The sheet cover over a refrigeration unit is an upside-down U, and this part closes its outer end, so that fingers stay away from the fan and the hot compressor while warm air can leave. It fits inside the U, which measures 307 between its sides and 258.5 from the underside of its top to its lower edge, with an inside radius of 1.5 in both upper corners; the unit's frame begins 8 inside the U's end. It carries nothing but itself and isn't leaned on, stands in room air, and is needed 60 times a year.

This is a guard that has to breathe. Its outline fills the end of the cover, 307 x 258.5, and its upper corners are rounded to 2 so that they don't ride on the cover's bends. At 1.5 thick it leaves 6.5 to the unit's frame.

Twenty level slots of 260 x 5 let the air out. A finger doesn't pass a gap of 5, yet together they open 20 x 260 x 5 = 260 cm², about a third of the plate. A closed border remains all round, at least 16 wide, for joining it to the cover.

The price is soft bars. Each is 6 x 1.5 and 260 long, and a push of F in its middle gives F x 260/8 over 2.25 mm³, or 14 MPa per newton. About 12 N bends one for good, which is acceptable only because nobody leans there.

DC01 is laser-cut flat, with no bends, and painted.

CAD program (OpenSCAD, mm):

```openscad
// Cage end.

$fn = 96;

CAGE = [256, 310, 260];
THIN = 1.5; // sheet of casings and covers

function row(count, pitch) = [for (i = [0 : count - 1]) (i - (count - 1) / 2) * pitch];

// Its y axis runs down from under the cage's top.
module cage_wall(bottom) {
    width = CAGE[1] - 2 * THIN;
    r = THIN + 0.5;

    linear_extrude(THIN)
        difference() {
            hull() {
                for (x = [-1, 1])
                    translate([x * (width / 2 - r), r])
                        circle(r);
                translate([-width / 2, r])
                    square([width, bottom - r]);
            }
            for (y = row(20, 11))
                translate([0, 125 - THIN + y])
                    square([CAGE[1] - 50, 5], center = true);
        }
}

cage_wall(CAGE[2] - THIN);
```
